- This is the inner wall of a 30 t carrier's side beam, for one end of one side. Its lower part is also the skirt.
- Datum: distance from the vehicle's middle, and height above the floor.
- It meets the side's other web at 300, in line. A scanner's corner begins at 2,260.
- Skirt edge at height 100; a top flange rests at 674; a side rail lies outside, from 290 to 340.
- Above the rail, beyond 2,200, leads cross outward to a lamp and a signal strip. A cross wall joins at 2,170 to 2,185.
- Opening of 380 × 110 at 1,260, height 215, shut from behind by a guard with two M6 screws 410 apart, flush outside.
- A 38 mm switch body passes through at 865, height 605.
- Bending: 41 kN m. 40 a year.

Bending decides the plate. The weakest section is at the opening, where strips of 60 and 404 remain. In 12 mm plate their section modulus is about 425 cm³, so 41 kN m gives 96 MPa. S355 takes that with a wide margin, before the top flange helps.

The outline is laser-cut in one piece, 1,960 long. It is full height only to 2,200: that is just past the cross wall, and leaves the leads their way. Below the rail it runs on to 2,260 as skirt.

The opening has 40 mm corners, since sharp ones would raise the stress where the web is weakest. Two countersunk holes take the guard's screws flush. A 46 mm hole gives the switch body 4 mm all round.

CAD program (build123d, mm):

```python
"""Short side web. It ends early, at a scanner's corner.
Distances from the vehicle's middle run along minus x, y is the height above the floor, and z = 12 is the outer face."""

from build123d import *

DECK_Z = 700
CLEARANCE = 100
DECK_T = 6
WEB_T = 12
HEAVY_T = 20
LEDGE_Z = DECK_Z - DECK_T
FLANGE_Z = LEDGE_Z - HEAVY_T
SKIRT_Y = 2430
RAIL_LOW = 290
WEB_SPLICE = 300
WEB_END = 2200
WINDOW_Y, WINDOW_L, WINDOW_H, WINDOW_Z, WINDOW_R = 1260, 380, 110, 215, 40
WINDOW_SCREWS = [(-205, 0), (205, 0)]
SIDE_BUTTON_Y = 865
SIDE_BUTTON_Z = 605
SCANNER_CUT = 170
CLEAR = {3: 3.4, 4: 4.5, 5: 5.5, 6: 6.6, 8: 9, 10: 11, 12: 13.5, 16: 17.5, 20: 22}  # ISO 273, medium
SINK = 2.24  # ISO 10642 heads, times the thread
ON_FLOOR = (Align.CENTER, Align.CENTER, Align.MIN)
HANGING = (Align.CENTER, Align.CENTER, Align.MAX)


def shifted(spots, x, y):
    return [(u + x, v + y) for u, v in spots]


def holes(spots, diameter):
    """Round holes in the open sketch."""
    with Locations(*spots):
        Circle(diameter / 2, mode=Mode.SUBTRACT)


def pocket(spots, diameter, low, high, plane=Plane.XY):
    """Round holes in the open part, between two levels of a plane."""
    with Locations(*[plane.location * Pos(x, y, low) for x, y in spots]):
        Cylinder(diameter / 2, high - low, align=ON_FLOOR, mode=Mode.SUBTRACT)


def cone(spots, diameter, depth, plane):
    """A 90 degree countersink or lead-in under a plane's face."""
    with Locations(*[plane.location * Pos(x, y) for x, y in spots]):
        Cone(diameter / 2 - depth, diameter / 2, depth, align=HANGING, mode=Mode.SUBTRACT)


def countersunk(spots, thread, face, depth):
    pocket(spots, CLEAR[thread], face - depth, face)
    cone(spots, SINK * thread, (SINK * thread - CLEAR[thread]) / 2, Plane.XY.offset(face))


end = SKIRT_Y - SCANNER_CUT
with BuildPart() as web:
    with BuildSketch():
        Polygon((-end, CLEARANCE), (-WEB_SPLICE, CLEARANCE), (-WEB_SPLICE, FLANGE_Z), (-WEB_END, FLANGE_Z), (-WEB_END, RAIL_LOW), (-end, RAIL_LOW), align=None)
        with Locations((-WINDOW_Y, WINDOW_Z)):
            RectangleRounded(WINDOW_L, WINDOW_H, WINDOW_R, mode=Mode.SUBTRACT)
        holes([(-SIDE_BUTTON_Y, SIDE_BUTTON_Z)], 46)
    extrude(amount=WEB_T)
    countersunk(shifted(WINDOW_SCREWS, -WINDOW_Y, WINDOW_Z), 6, WEB_T, WEB_T)

result = web.part
```
